Design the rear half of a slim hand-held remote. The origin is the middle of its back, with y along it and z toward the keys, in mm.

A circuit board of 27 x 122 x 1 lies with its underside at z 2.1. It has holes of 2.2 at (10, 52) and (-10, -26). Its four switches are at x 0, y ±6.85 and ±20.55, and a coin cell sits at y -51.3. Thumbs press the switches with up to 20 N, and the board mustn't bend.

The face is a plate of 42.36 x 126.36 x 1.4 with corners of 4.93, flush at z 9. It has bosses of 3.7 that end at z 3, at (±17, ±40), for tapping screws 1.7 x 5 with heads 3.2 wide and 1.4 high, driven from the back.

The remote slides into a wall holder with a clear opening of 44.9 x 9.2. Output: 50,000 a year.

The holder's opening and the face's outline leave little choice outside: 44.5 x 128.5 x 9 mm. That gives 0.2 mm of play at each side and a rim 0.95 mm wide round the face. Below the face the wall thickens to 1.7 mm and forms the ledge on which it rests.

ABS is moulded here as an open tray with a 1.3 mm floor, which needs no slides. The board stands on 1 mm ribs. Two run along it, and cross ribs lie under each switch and under the cell, so a thumb's force goes straight to the floor. Two 2 mm pegs locate the board and end just below its top.

The screw heads sink into recesses 3.6 mm wide and 1.6 mm deep, so the back lies flat in its holder. Bosses behind them rise to z 3 and meet the face's own. A 5 mm screw then has 3.6 mm of thread in the face.

The bosses in the back are 5.2 mm wide. At 6.4 mm they would stand only 0.2 mm from the side walls, and steel that thin in the mould would soon break. The smaller size leaves 0.8 mm for the steel and 0.8 mm of plastic round each recess.

The model, in FreeCAD:

```python
"""Remote back."""

import math

import FreeCAD as App
import Part
from FreeCAD import Vector

SIDES = (-1, 1)
DRAFT = 1
ROOT = 0.5
EDGE = 0.8
REMOTE_W, REMOTE_L, REMOTE_T, REMOTE_CORNER, REMOTE_RIM = 44.5, 128.5, 9, 6, 0.95
SLIT_PITCH = 13.7
REMOTE_KEYS = [SLIT_PITCH * (1.5 - k) for k in range(4)]  # up, stop, down, pair
REMOTE_WALL = 1.7
REMOTE_FLOOR = 1.3
FACE_T = 1.4
REMOTE_SCREWS = [(s * 17, t * 40) for t in SIDES for s in SIDES]
REMOTE_BOSS = 3.6
REMOTE_BOSS_Z = 3
REMOTE_SINK = 3.6
REMOTE_SINK_Z = 1.6
REMOTE_SINK_WALL = 0.8  # round each recess; more would thin the mould's steel beside the side walls
REMOTE_CLEAR = 1.9
REMOTE_BOARD, REMOTE_BOARD_Z, REMOTE_BOARD_T, REMOTE_PEG = (27, 122), 2.1, 1, 2
REMOTE_PEGS = [(10, 52), (-10, -26)]
CELL_Y = -51.3


def draw(inset, top, bottom):
    """The remote's outline from top down to bottom; it narrows by its draft as it goes."""
    narrowed = inset + (top - bottom) * math.tan(math.radians(DRAFT))
    return Part.makeLoft([remote_outline(narrowed, bottom), remote_outline(inset, top)], True, True)


def posts(places, d, z, draft=0):
    """Bosses, pins or holes of diameter d at z[0], which narrow toward z[1]."""
    height = z[1] - z[0]
    shapes = []
    for x, y in places:
        base = Vector(x, y, z[0])
        if draft:
            end = d / 2 - height * math.tan(math.radians(draft))
            shapes.append(Part.makeCone(d / 2, end, height, base))
        else:
            shapes.append(Part.makeCylinder(d / 2, height, base))
    return shapes


def level_edges(shape, z):
    return [e for e in shape.Edges if abs(e.BoundBox.ZMin - z) < 0.001 and abs(e.BoundBox.ZMax - z) < 0.001]


def remote_outline(inset, z):
    r = REMOTE_CORNER - inset
    x, y = REMOTE_W / 2 - REMOTE_CORNER, REMOTE_L / 2 - REMOTE_CORNER
    arcs = [
        Part.makeCircle(r, Vector(cx, cy, z), Vector(0, 0, 1), start, start + 90)
        for cx, cy, start in ((x, y, 0), (-x, y, 90), (-x, -y, 180), (x, -y, 270))
    ]
    edges = []
    for k, arc in enumerate(arcs):
        following = arcs[(k + 1) % 4]
        edges.append(arc)
        edges.append(Part.makeLine(arc.valueAt(arc.LastParameter), following.valueAt(following.FirstParameter)))
    return Part.Wire(edges)


REMOTE_BOARD_TOP = REMOTE_BOARD_Z + REMOTE_BOARD_T

back = draw(0, REMOTE_T, 0)
back = back.makeFillet(EDGE, level_edges(back, 0))
cavity = draw(REMOTE_WALL, REMOTE_T, REMOTE_FLOOR)
cavity = cavity.makeFillet(ROOT, level_edges(cavity, REMOTE_FLOOR))
back = back.cut(cavity)
rim = Part.Face(remote_outline(REMOTE_RIM, REMOTE_T)).extrude(Vector(0, 0, -FACE_T))
back = back.cut(rim)
back = back.multiFuse(
    posts(REMOTE_SCREWS, REMOTE_SINK + 2 * REMOTE_SINK_WALL, (REMOTE_FLOOR, REMOTE_BOSS_Z))
).removeSplitter()
for hole in posts(REMOTE_SCREWS, REMOTE_SINK, (0, REMOTE_SINK_Z)):
    back = back.cut(hole)
for hole in posts(REMOTE_SCREWS, REMOTE_CLEAR, (0, REMOTE_BOSS_Z)):
    back = back.cut(hole)

# ribs carry the board, one under each key
rib_h = REMOTE_BOARD_Z - REMOTE_FLOOR
ribs = [
    Part.makeBox(1, REMOTE_BOARD[1], rib_h, Vector(x - 0.5, -REMOTE_BOARD[1] / 2, REMOTE_FLOOR))
    for x, _ in REMOTE_PEGS
]
ribs += [
    Part.makeBox(2 * REMOTE_PEGS[0][0], 1, rib_h, Vector(-REMOTE_PEGS[0][0], y - 0.5, REMOTE_FLOOR))
    for y in (*REMOTE_KEYS, CELL_Y)
]
ribs += posts(REMOTE_PEGS, REMOTE_BOSS, (REMOTE_FLOOR, REMOTE_BOARD_Z))
ribs = ribs[0].multiFuse(ribs[1:]).removeSplitter()
back = back.fuse(ribs).removeSplitter()
back = back.multiFuse(
    posts(REMOTE_PEGS, REMOTE_PEG, (REMOTE_BOARD_Z, REMOTE_BOARD_TOP - 0.1), 3)
).removeSplitter()

result = back
Part.show(result)
```
